- Cross wall inside the box-shaped main frame of a tracked drill rig. It holds the frame square and props the deck under the boom's turntable.
- Datum: top of the frame floor, on the centre plane.
- Side plates: inner faces 265 mm left and right of the centre plane.
- Deck: underside 515 mm above the datum.
- On two of the three walls, a level bearing shelf meets one face, 190 to 215 mm above the datum, over the full width.
- Load: the turntable ring can press down with about 500 kN close to one wall (188 kN m over a 375 mm ring).
- Wet grit.
- 30 a year.

The wall works as a short, wide column under the deck, so a flat plate that fills the frame section does the job. It is 530 x 515 mm, laser-cut from S355 and welded to floor, sides and deck. At 30 a year a cut plate needs no tooling.

I make it 20 mm thick. A 160 mm hole lies on the centre plane, 350 mm above the floor. At that level 370 mm of width remains, so 500 kN gives 500,000 / (370 x 20) = 68 MPa if it spreads across the wall. The free height is only about 26 times the thickness, so the plate is stocky and needs no stiffeners. The hole stays well above the bearing shelf, whose weld runs on unbroken steel.

CAD program (build123d, mm):

```python
"""Frame web, drawn flat: X runs across the frame from the centre plane, Y up from the ground. The top of the frame floor is at Y = 250."""

import math
from build123d import *

PLATE = 20
STOUT = 25
FRAME_IN = 265
CLEARANCE = 230
DECK_Z = 790
UNDER_DECK = DECK_Z - STOUT


def profile(corners):
    """A face inside corners (x, y); a corner (x, y, r) is rounded about that centre."""
    rings = [(Vector(c[0], c[1]), c[2] if len(c) > 2 else 0) for c in corners]
    if sum(a.cross(b).Z for (a, _), (b, _) in zip(rings, rings[1:] + rings[:1])) < -1e-6:
        rings.reverse()
    lines = []
    for (a, ra), (b, rb) in zip(rings, rings[1:] + rings[:1]):
        out = (b - a).normalized().rotate(Axis.Z, -math.degrees(math.acos((ra - rb) / (b - a).length)))
        lines.append((a + out * ra, b + out * rb, out))
    edges = []
    for (centre, r), (_, arrive, n0), (leave, end, n1) in zip(rings, lines[-1:] + lines, lines):
        if r:
            turn = math.degrees(math.atan2(n0.cross(n1).Z, n0.dot(n1))) % 360
            edges.append(Edge.make_three_point_arc(arrive, centre + n0.rotate(Axis.Z, turn / 2) * r, leave))
        edges.append(Edge.make_line(leave, end))
    return Face(Wire(edges))


def rect(x0, x1, y0, y1, r=0):
    return profile([(x0 + r, y0 + r, r), (x1 - r, y0 + r, r), (x1 - r, y1 - r, r), (x0 + r, y1 - r, r)])


def plate(face, t, z=0):
    extrude(Pos(0, 0, z) * face, t, dir=(0, 0, 1))


def holes(d, *points):
    with Locations(*points):
        Cylinder(d / 2, 4000, mode=Mode.SUBTRACT)


with BuildPart() as piece:
    plate(rect(-FRAME_IN, FRAME_IN, CLEARANCE + PLATE, UNDER_DECK), PLATE)
    holes(160, (0, 600))

result = piece.part
```
